Job: hold the front ends of two trailing links that locate a van's driven rear axle. Two of these cheeks stand side by side under each frame rail, 40 mm apart.

Datum is the lower pivot. The upper pivot is 150 mm above it. Both have M12 bolts, which must draw the cheeks onto steel sleeves 39.6 mm long. The links run rearward. The rail's underside is 312 mm above the datum. A 40 mm square post hangs from the rail between the cheeks, centred 50 mm ahead of the pivots. The battery begins 105 mm ahead of them.

When the van brakes hard while reversing, the lower link loads its pivot with 13.6 kN along the van, and the upper link with 9.7 kN the other way. In a forward stop both change direction and are smaller. Each pair of cheeks shares this. Expect stones, water and salt. We build 8,000 a year.

The two link forces leave a moment that grows toward the rail, so the cheek should widen upward. I laser-cut it from 5 mm S355 with two 12.5 mm holes. Plate this thin still bends the 0.2 mm needed to close onto the sleeves.

Around the pivots it is 89 mm wide. Its front edge, 64 mm ahead of them, laps the post by 34 mm for welding and stays clear of the battery. Across the upper hole the pair carries 13.6 kN x 150 mm = 2,040 Nm. Without counting the post that is about 183 MPa.

From there the rear edge flares through a large radius to a 154 mm foot on the rail. The moment there is about 2,670 Nm, but the stress falls to 68 MPa. Post and cheeks are welded to the rail and dip-coated together.

CAD program (CadQuery, mm):

```python
"""Link cheek."""

import cadquery as cq

RAIL = (50, 100, 3, 4.5)
FRAME_TOP = 630
RAIL_LOW = FRAME_TOP - RAIL[1]
LUG_T = 5
PIVOT_HOLE = 12.5
LINK_ZS = (218, 368)

rise, top = LINK_ZS[1] - LINK_ZS[0], RAIL_LOW - LINK_ZS[0]

result = (
    cq.Workplane("XY")
    .polyline([(-25, -25), (64, -25), (64, top), (-90, top), (-25, rise + 20)])
    .close()
    .extrude(LUG_T)
    .edges(cq.selectors.NearestToPointSelector((-25, -25, LUG_T / 2)))
    .fillet(22)
    .edges(cq.selectors.NearestToPointSelector((64, -25, LUG_T / 2)))
    .fillet(4)
    .edges(cq.selectors.NearestToPointSelector((-25, rise + 20, LUG_T / 2)))
    .fillet(40)
    .faces(">Z")
    .workplane(origin=(0, 0, 0))
    .pushPoints([(0, 0), (0, rise)])
    .hole(PIVOT_HOLE)
)
```
